The flight controller, a power module and the radio receiver need a common mount at the front of a drone, under the cover.

Datum: the front edge of the 40 mm wide beam it fixes to, y forward, x from the centre. The beam's top is flat and takes M4 screws. A gasket covers it from 27 mm behind that edge. Ahead of the edge there is free space above a wiring tray.

Side by side, stuck down with foam tape, go the receiver (30 x 44 mm, 17 g), the controller (72 x 46 mm, 90 g) and the module (36 x 48 mm, 45 g). Leave room for leads between them.

Two-bladed rotors shake the frame at up to 117 Hz. The mount must not resonate near that, or the controller's gyros suffer. One per drone, 1,000 a year.

The three boxes need about 160 mm of width with gaps, more depth than the free strip of beam offers, and a stiff base. A flat plate of 170 by 72 mm carries them in a row, 10 mm or more apart. It lies on the beam for 25 mm, short of the gasket, and overhangs the front edge by 47 mm.

Four M4 screws in two rows, 11 mm apart, clamp it to the beam behind the boxes, where a driver can reach them.

Thickness follows from vibration. With the boxes' mass about 30 mm ahead of the screws, a 2 mm aluminium plate comes out near 370 Hz if it is clamped rigidly, well above 117 Hz even after some loss at the screws. Stiffness goes with the cube of thickness, so 1 mm would fall to roughly 130 Hz, right beside the rotors.

A flat 5052 sheet part needs only laser cutting, with no tool to pay for. It is tumbled and anodised.

CAD program (FreeCAD, mm):

```python
"""Controller plate. Screwed straight onto the front beam, it rings at over 200 Hz, far above the rotors.
Drawn about its own centre, with y to the rear: the beam's front edge lies at y = 11, and its top at z = 0."""

import FreeCAD as App
import Part
from FreeCAD import Vector

SIDES = (1, -1)
CLEAR = {3: 3.4, 4: 4.5, 5: 5.5, 6: 6.6}  # ISO 273 clearance holes
PANEL_R = 3
PLATE = (170, 72, 2)
PLATE_HOLES = (90, 11)
PLATE_SCREW_Y = 24.5


def four(spacing, y=0):
    return [(sx * spacing[0] / 2, y + sy * spacing[1] / 2) for sx in SIDES for sy in SIDES]


def panel(size, holes, d, y=0):
    plate = Part.makeBox(size[0], size[1], size[2], Vector(-size[0] / 2, -size[1] / 2, 0))
    corners = [e for e in plate.Edges if e.BoundBox.ZLength > size[2] / 2]
    plate = plate.makeFillet(PANEL_R, corners)
    drills = [Part.makeCylinder(d / 2, size[2] + 2, Vector(hx, hy, -1)) for hx, hy in four(holes, y)]
    return plate.cut(drills)


size = PLATE
holes = PLATE_HOLES
d = CLEAR[4]
y = PLATE_SCREW_Y

result = panel(size, holes, d, y)
Part.show(result)
```
